A robot's inner arm needs a stop that ends its swing when somebody pushes it by hand. The stop hangs from the arm's flat underside, 120 mm from the shoulder axis, in a cast aluminium boss 40 mm across and 70 mm deep that can be bored and tapped to suit. Below that underside, fixed steel blocks reach up to 2 mm from it, and the plate that they stand on is 24 mm away. A bought polyurethane sleeve, 24 mm outside and 16 mm bore, cut to length, softens the blow and has to be held on. A bump of 20 J squeezes the sleeve by about 1.6 mm, which means a peak of 25 kN. A harder crash should damage the stop, not the arm, and the stop must then be replaceable from below. Yearly need: 200.

The sleeve's bore fixes the core at 16 mm, so the material has to carry the load. The blocks touch the sleeve from 2 to 19 mm below the arm, on average at 10.5 mm. 25 kN there gives 262 N m on a section of 399 mm³, or 660 MPa. Mild steel would bend; heat-treated 42CrMo4 does not.

The pin stands out 21 mm, which leaves 3 mm to the plate. A tip 20 mm across and 2 mm thick keeps the sleeve on, and the sleeve slides over from the threaded end.

The core sits 36 mm deep in the boss. A seat half as deep would see more than twice the pressure at its mouth. An M12 thread above the core only holds the pin in, and a relief behind it lets the shoulder seat fully.

An 8 mm hexagon socket in the tip lets a bent pin be unscrewed from below, but only once the arm has been lifted off the shoulder. With the arm in place, the plate leaves 3 mm for the key and 24 mm for a pin that is 77 mm long. It is turned from bar, with a centre hole for the tailstock, and the socket is broached.

The model, in CadQuery:

```python
"""J1 stop pin, drawn tip up: in the robot +Z points down, and the arm's underside is at z = 36."""

from math import cos, radians, tan
import cadquery as cq

FIT, LEAD_IN, RUN_GAP = 0.04, 0.5, 0.1  # play of the core in its bore, chamfer of the core and tip, play of the socket over its key
DRILL_POINT = 140
J1_PIN_L = 21
PIN_CORE = 16
PIN_TIP = (20, 2)
PIN_SOCKET = (8, 8)
PIN_SINK = 36
PIN_SCREW = 12
PIN_THREAD = 20
PIN_RELIEF = (9.4, 3)
PIN_CENTRE = 3


def turned(profile):
    """A solid of revolution about Z from (diameter, z) corners."""
    return cq.Workplane("XZ").polyline([(d / 2, z) for d, z in profile]).close().revolve(360, (0, 0), (0, 1))


def drill_tip(d):
    return d / 2 / tan(radians(DRILL_POINT / 2))


def pin_profile(length):
    """From the thread's end to the tip, which keeps the sleeve on; z = 0 is the shoulder."""
    core, (tip, tip_t), end = PIN_CORE - FIT, PIN_TIP, PIN_SINK + length
    root, relief = PIN_RELIEF
    return [(PIN_SCREW - 3, -PIN_THREAD), (PIN_SCREW, 1.5 - PIN_THREAD), (PIN_SCREW, -relief), (root, -relief), (root, 0),
            (core - 2 * LEAD_IN, 0), (core, LEAD_IN), (core, end - tip_t),
            (tip, end - tip_t), (tip, end - LEAD_IN), (tip - 2 * LEAD_IN, end)]


length = J1_PIN_L

end, (key, socket) = PIN_SINK + length, PIN_SOCKET
pin = turned([(0, PIN_CENTRE - PIN_THREAD), (2 * PIN_CENTRE * tan(radians(30)), -PIN_THREAD), *pin_profile(length), (0, end)])
bore = turned([(0, end), (key, end), (key, end - socket - 1), (0, end - socket - 1 - drill_tip(key))])
hexagon = (
    cq.Workplane("XY", origin=(0, 0, end - socket))
    .polygon(6, (key + RUN_GAP) / cos(radians(30)))
    .extrude(socket)
)

result = pin.cut(bore).cut(hexagon)
```
